Design the limb that carries one motor of a 600 g racing quadcopter; 1,200 are needed a year, and it is the piece that crashes break. Its root is clamped by four M3 bolts, 10 mm apart along the limb and 12.3 mm across. It lies on a flat plate, and on its top each bolt, tightened to 0.8 N m, presses the end of a metal sleeve, 4.5 mm across and 3.2 mm in bore, with 1.3 kN. From the middle of those bolts the motor's axis is 82 mm out. The motor is 23 mm across, with M2 holes on 12 and 16 mm in a cross; spares with M3 holes on 16 and 19 mm must fit too, at 45 degrees to them. A 4 mm clip and the shaft's end stick out 2 mm under the motor. Thrust is 4.5 N upward. Motor wires lie along the top and may chafe. The clamp is made for a limb 3 mm thick, and the mouth it slides out through is 25.5 mm wide. Cutting is dry, with carbide.

Because it will be broken often, the arm is one flat routed outline with no fitted parts. Phenolic laminate is cheap, suits carbide cutters and insulates a chafed wire.

The root is about 25 mm wide. At the outer bolts, with two 3.2 mm holes taken out, 17.6 mm remain: 4.5 x 77 / (17.6 x 9 / 6) = 13 MPa. Strength in bending is ample, while stiffness is the weak side: at 7 GPa the motor rises about 2.2 mm at full thrust. The bolts' squeeze comes nearer to the limit: under each sleeve it is 1,300 / (0.785 x (4.5² - 3.2²)) = 165 MPa, and phenolic laminate bears about 240 MPa flatwise. That holds, but the bolts must not be tightened beyond 0.8 N m.

Bending falls toward the motor, so the arm tapers to about 16 mm at the neck, which also blocks less of the propeller's wash. It widens again to a 25 mm pad that supports the whole motor base. A 6.5 mm centre hole clears the clip. Four radial 2.2 mm slots take both M2 spacings, and four 3.2 mm slots at 45 degrees take both M3 spacings. Two more 3.2 mm holes lie on the centreline near the neck.

CAD program (CadQuery, mm):

```python
"""Arm."""

import cadquery as cq

ARM_T = 3
M2_CLEAR = 2.2
M3_FIT = 3.2
ARM_REACH = 82
BOLT_ALONG, BOLT_ACROSS = 10, 12.3
ARM_HALF = [(-15, 0, 8), (-12.5, 7, 8), (-3, 12.5, 3), (68.5, 8, 2), (74, 12.7, 6), (90, 12.5, 10), (97, 6.5, 6), (99, 0, 8)]
LEG_HOLES, PAD_HOLE_D = (53, 60), 6.5
M2_SLOT, M3_SLOT = (5.8, 8.8), (7.6, 9.6)  # radii of the slots' ends: the 12 x 16 and 16 x 19 motor patterns


def four(x, y):
    """A place and its mirror images."""
    return sorted({(sx * x, sy * y) for sx in (1, -1) for sy in (1, -1)}, reverse=True)


def both_sides(half):
    """Corners of an outline that is symmetric about X."""
    return half + [(x, -y, r) for x, y, r in reversed(half) if y]


def plate(corners, thickness):
    """A polygonal plate with a radius at each corner."""
    body = cq.Workplane("XY").polyline([c[:2] for c in corners]).close().extrude(thickness)
    for x, y, r in corners:
        if r:
            body = body.edges(cq.selectors.NearestToPointSelector((x, y, thickness / 2))).fillet(r)
    return body


ROOT_HOLES = four(BOLT_ALONG / 2, BOLT_ACROSS / 2)

arm = plate(both_sides(ARM_HALF), ARM_T)
arm = arm.cut(
    cq.Workplane("XY")
    .pushPoints(ROOT_HOLES + [(x, 0) for x in LEG_HOLES])
    .circle(M3_FIT / 2)
    .extrude(ARM_T)
)

pad = cq.Workplane("XY", origin=(ARM_REACH, 0, 0))
arm = arm.cut(pad.circle(PAD_HOLE_D / 2).extrude(ARM_T))
for (inner, outer), width, start in ((M2_SLOT, M2_CLEAR, 0), (M3_SLOT, M3_FIT, 45)):
    slots = (
        cq.Workplane("XY", origin=(ARM_REACH, 0, 0))
        .polarArray((inner + outer) / 2, start, 360, 4)
        .slot2D(outer - inner + width, width)
        .extrude(ARM_T)
    )
    arm = arm.cut(slots)

result = arm
```
